Each motor leaves the works with two open connectors, which need protection from dirt and knocks until the cables go on. That makes 40,000 caps a year.

The connector's round shell has a 1 1/4-18 UNEF thread, nominally 31.75 mm across; real threads run a little smaller. Its mouth lies 19.2 mm above a square mounting plate, and the thread covers the upper 15.7 mm. Four screw heads round its foot reach in to a circle of 35.6 mm and stand up to 3.6 mm above the plate.

The cap must go on by hand without turning, stay on through transport on the smallest thread as well as the largest, and come off by hand without tools. It is thrown away afterwards, and should be easy to spot on a dark motor.

A push-on cap has to bridge the thread's tolerance, so it must give. I mould it in yellow LDPE, which is soft, cheap and conspicuous.

The skirt itself clears the thread, with 32.5 mm at the mouth. Six inner ribs do the gripping. They start clear of the thread and lean inward until they reach 0.35 mm into its nominal size at the roof, so the cap starts easily and tightens as it goes down. On a full-size thread the plastic takes a set, which is acceptable for one journey.

The skirt is 34.2 mm across outside, inside the ring of screw heads, and ends 2.3 mm above the plate. A brim of 36.4 mm at the top gives the fingers an edge to pull. The roof is 1.1 mm thick, with a hollow pip 3 mm high in the middle.

The model, in build123d:

```python
"""Receptacle cap. z points up from the skirt's open end, which lies 2.3 mm above the mounting plate when the cap is on."""

from build123d import *

SHELL_D = 31.75
CAP_H, CAP_WALL, CAP_D, CAP_BRIM_D, CAP_RIBS, PIP_D, PIP_H = 18, 1.1, 34.2, 36.4, 6, 9, 3
CAP_GRIP = 0.35


def outline(points, plane=Plane.XY):
    """A sketch through (x, y) or (x, y, corner radius)."""
    with BuildSketch() as sketch:
        with BuildLine():
            Polyline(*[p[:2] for p in points], close=True)
        make_face()
        for x, y, radius in (p for p in points if len(p) == 3):
            fillet(sketch.vertices().sort_by_distance((x, y, 0))[0], radius)
    return plane * sketch.sketch


def half_section(points):
    """A sketch through (radius, z), to be revolved."""
    return outline(points, Plane.XZ)


bore, roof = SHELL_D / 2, CAP_H - CAP_WALL
with BuildPart() as cap:
    revolve(half_section([(bore + 0.38, 0), (CAP_D / 2, 0), (CAP_D / 2 + 0.2, roof - 0.3, 0.3), (CAP_BRIM_D / 2, roof - 0.3), (CAP_BRIM_D / 2 - 0.05, CAP_H, 0.4),
                          (PIP_D / 2, CAP_H, 0.8), (1.5, CAP_H + PIP_H, 1.2), (0, CAP_H + PIP_H), (0, roof + PIP_H), (0.8, roof + PIP_H), (PIP_D / 2 - 0.8, roof), (bore + 0.18, roof, 0.3)]), Axis.Z)
    for k in range(CAP_RIBS):  # ribs grip the thread
        loft([Rot(0, 0, k * 360 / CAP_RIBS) * outline([(bore + gap, -half), (bore + 0.7, -half), (bore + 0.7, half), (bore + gap, half)], Plane.XY.offset(z)) for z, half, gap in ((2, 0.4, 0.17), (roof + 0.3, 0.6, -CAP_GRIP))], ruled=True)

result = cap.part
```
